Something has to keep the crank of a wax mill from sliding off its shaft. The crank's pinion turns freely on a 19.96 mm steel shaft, which itself turns at another speed.

Take the pinion's outer end as datum. The shaft continues 13 mm beyond it. The pinion's end face is steel from 27 to 47 mm diameter, and inside that sits a bronze bush, 26 mm outside. The retainer should run 0.2 mm clear of the end face and take the outward pull of a hand on the handle. Beyond the shaft's end there is free space, but nothing should stick out to catch a sleeve.

The owner removes it now and then to grease the pinion, with one small key. It lives in a damp shed. 600 a year.

A plain ring with one set screw does this, and it comes off with one hexagon key.

It is 12 mm wide. With the 0.2 mm running gap it ends just inside the 13 mm of free shaft. The bore is 20 mm, an easy slide over 19.96 mm. The outside is 36 mm, so the ring reaches past the 26 mm bush and stops the pinion on its steel face instead of pushing on the bronze alone.

That diameter also leaves an 8 mm wall for a radial M6 thread. An M6 × 8 set screw fills it and ends about flush, so nothing catches a sleeve.

The load is only a hand's pull, so strength doesn't choose the material. Free-cutting steel 11SMnPb30 is quick to turn, drill and tap from bar, and zinc plating protects it in the damp. Chamfers of 0.5 mm ease it onto the shaft.

CAD program (FreeCAD, mm):

```python
"""Collar. Z = 0 is its inner face, 0.2 mm beyond the pinion's outer end; Z runs outward along the shaft."""

import FreeCAD as App
import Part
from FreeCAD import Vector

PINION_BORE = 20
COLLAR_D = 36
COLLAR_T = 12
EDGE = 0.5


def ring(outer, bore, length, edge=EDGE):
    body = Part.makeCylinder(outer / 2, length).cut(Part.makeCylinder(bore / 2, length))
    circles = [e for e in body.Edges if isinstance(e.Curve, Part.Circle)]
    return body.makeChamfer(edge, circles)


screw_hole = Part.makeCylinder(
    3, COLLAR_D, Vector(0, 0, COLLAR_T / 2), Vector(1, 0, 0)
)  # M6

collar = ring(COLLAR_D, PINION_BORE, COLLAR_T).cut(screw_hole)

result = collar
Part.show(result)
```
